Mount a floor robot's electronics on the dry front of one upright wall at x −170, between side frames at y ±170 with holes at x −153, z 270, 420 and 520 (mm; x rearward, z from the floor), and shield them from a water filler at x −96, y −40, z 622. Given as centre (y, z) and hole spacing, it carries a computer (−85, 510; 132 × 55), wheel driver (−85, 390; 132 × 45), two boards (72, 510; 140 × 90) and (78, 390; 120 × 102), and on vertical hole pairs a brush driver (120, 288; 62) and contactor (39, 288; 46), with pump (−115, 272; 50) and valve (−40, 270; 46) behind, some 2 kg in all. A water tank's face stands at x −161.5; it bulges when full, and two foam pads on the wall's rear, 6 thick, (±75, 470; 40 × 170), hold it off. A drip tray under the tank seals on the wall's rear from z 352 to 362, a hatch at z 346 starting at x −162 rests 90 N on the wall, cables pass rearward near z 288 at y −3 and 70, and 2,000 are made yearly.

A flat sheet with a flange folded back at each side does the work: 2.28 mm DC01, laser-cut, bent and zinc plated. The 28 mm flanges stiffen it and take the frame screws.

The sheet runs from z 240 to 575 across the full width. Only the middle, 160 wide, goes on to z 640, because the filler is poured there. That is 18 mm above the filler's mouth at z 622. A middle that ended at z 615 would be 7 mm too low to reach even the mouth, and a splash could pass over it onto the electronics. The taller one still leaves 12 mm under the ring that the lid lies on.

Two tabs, 24 wide, fold rearward out of the sheet to carry the hatch's front edge. Each takes 45 N at up to 20 mm, which gives 900 / (24 × 2.28² / 6) = 43 MPa.

The units screw into press-in nuts, so nobody needs a spanner behind the wall. Nuts on the rear stand 3.2 mm proud in the 6.2 mm before the tank, and the foam pads keep the full tank from bulging onto them. The boards sit on pressed-in standoffs. Two round-cornered windows pass signal and power cables separately.

The part in build123d (millimetres):

```python
"""Bulkhead."""

import math
from build123d import *

SIDES = (-1, 1)                                    # left, right
SHEET = 2.28
FRAME_Y = 170
SHELF_Z = 346
HATCH_TAB = (-149, 70)
BULKHEAD_X, BULKHEAD_LOW, BULKHEAD_HIGH, BULKHEAD_SCREWS = -170, 246, 575, ((-153, 270), (-153, 420), (-153, 520))
SPLASH_W, SPLASH_Z = 160, 640                      # the bulkhead stands 18 above the mouth of the clean tank's filler
NUT_HOLE = 5.5
WINDOWS = ((-3, 288, 32, 64), (70, 285, 22, 54))   # ways through the bulkhead: y, z, width, height
COMPUTER, WHEEL_DRIVER, BRUSH_DRIVER = (-85, 510, 120, 95, 38, 6), (-85, 390, 120, 85, 32, 6), (120, 288, 70, 50, 26, 3)  # y, z, width, height, depth, sockets
CONTROLLER = (72, 510, 150, 100)
POWER_BOARD = (78, 390, 130, 112)
BOARD_EDGE = 5
CONTACTOR, PUMP, VALVE = (39, 288, 32, 34, 36, 2), (-115, 272, 90, 38, 44, 0), (-40, 270, 26, 34, 42, 0)


def slope(degrees):
    return math.tan(math.radians(degrees))


def mirrored(points):
    """Each point on the left and on the right."""
    return [(p[0], side * p[1], *p[2:]) for p in points for side in SIDES]


def pin(at, way, d, length, draft=0):
    """A round solid from a point along a direction, narrowing by its draft."""
    plane = Plane(origin=at, z_dir=way)
    return Solid.make_cone(d / 2, d / 2 - length * slope(draft), length, plane) if draft else Solid.make_cylinder(d / 2, length, plane)


def rounded(x, y, z, length, width, r):
    face = Face.make_rect(length, width)
    return Pos(x, y, z) * (face.fillet_2d(r, face.vertices()) if r else face).outer_wire()


def pad(x, y, z0, z1, length, width, r=0, draft=0):
    """A block from z0 to z1 with round corners, narrowing by its draft."""
    rim = lambda z, less: rounded(x, y, z, length - 2 * less, width - 2 * less, r and max(r - less, 0.2))
    if not draft:
        return Solid.extrude(Face(rim(z0, 0)), (0, 0, z1 - z0))
    return Solid.make_loft([rim(z0, 0), rim(z1, abs(z1 - z0) * slope(draft))], ruled=True)


def figure(points):
    """A flat face through (u, v) or (u, v, corner radius)."""
    face = Face(Wire.make_polygon([(p[0], p[1], 0) for p in points]))
    for p in points:
        if len(p) > 2 and p[2]:
            face = face.fillet_2d(p[2], [face.vertices().sort_by_distance((p[0], p[1], 0))[0]])
    return face


def prism(points, axis, start, end):
    """A figure drawn square to an axis (X: y, z; Y: x, z; Z: x, y) and extruded along it."""
    plane, way = {"X": (Plane.YZ, Vector(1, 0, 0)), "Y": (Plane.XZ, Vector(0, 1, 0)), "Z": (Plane.XY, Vector(0, 0, 1))}[axis]
    return Solid.extrude(Pos(way * start) * (plane * (points if isinstance(points, Face) else figure(points))), way * (end - start))


def bent(points, t, axis, start, end, radius=0):
    """Sheet of thickness t, folded square at each inner point; it lies to the left of the line."""
    ways = [(Vector(*b) - Vector(*a)).normalized() for a, b in zip(points, points[1:])]
    near, far, r = [], [], radius or t
    for p, before, after in zip(points, ways[:1] + ways, ways + ways[-1:]):
        turn, across = round(before.cross(after).Z), (before + after if before != after else after) * t
        near.append((*p, {0: 0, 1: r + t, -1: r}[turn]))
        far.append((p[0] - across.Y, p[1] + across.X, {0: 0, 1: r, -1: r + t}[turn]))
    return prism(near + far[::-1], axis, start, end)


def corners(width, height):
    return [(u * width / 2, v * height / 2) for u in SIDES for v in SIDES]


def bores(points, axis, d, start=-700, end=700):
    """Holes along an axis, at points that are given as for a prism."""
    place = {"X": lambda u, v: (start, u, v), "Y": lambda u, v: (u, start, v), "Z": lambda u, v: (u, v, start)}[axis]
    way = {"X": (1, 0, 0), "Y": (0, 1, 0), "Z": (0, 0, 1)}[axis]
    cut(*(pin(place(*p[:2]), way, d, end - start) for p in points))


def cut(*solids):
    add(list(solids), mode=Mode.SUBTRACT)


def ears(unit):
    """The screws of a bought unit on the bulkhead, about its middle: four at the sides, or two above and below."""
    width, height = unit[2:4]
    return corners(width + 12, height - 40) if width > 100 else [(0, side * (height / 2 + 6)) for side in SIDES]


def board_holes(board):
    return corners(board[2] - 2 * BOARD_EDGE, board[3] - 2 * BOARD_EDGE)


with BuildPart() as part:
    add(bent([(-142, FRAME_Y), (BULKHEAD_X, FRAME_Y), (BULKHEAD_X, -FRAME_Y), (-142, -FRAME_Y)], SHEET, "Z", BULKHEAD_LOW - 6, BULKHEAD_HIGH))
    add(Plane.YZ * pad(0, SPLASH_Z - 45, BULKHEAD_X, BULKHEAD_X + SHEET, SPLASH_W, 90, 8))
    cut(*(Plane.YZ * pad(y, z, BULKHEAD_X - 1, BULKHEAD_X + 4, width, height, 6) for y, z, width, height in WINDOWS))
    for x, y in mirrored([HATCH_TAB]):
        cut(Plane.YZ * pad(y, SHELF_Z - 11, BULKHEAD_X - 1, BULKHEAD_X + 4, 33, 30, 1))
        add(bent([(BULKHEAD_X, SHELF_Z + 8), (BULKHEAD_X, SHELF_Z - SHEET), (x, SHELF_Z - SHEET)], SHEET, "Y", y - 12, y + 12))
    bores(BULKHEAD_SCREWS, "Y", NUT_HOLE)
    bores([(unit[0] + u, unit[1] + v) for unit in (COMPUTER, WHEEL_DRIVER, BRUSH_DRIVER, CONTACTOR, PUMP, VALVE) for u, v in ears(unit)], "X", NUT_HOLE)
    bores([(board[0] + u, board[1] + v) for board in (CONTROLLER, POWER_BOARD) for u, v in board_holes(board)], "X", 4.2)

result = part.part
```
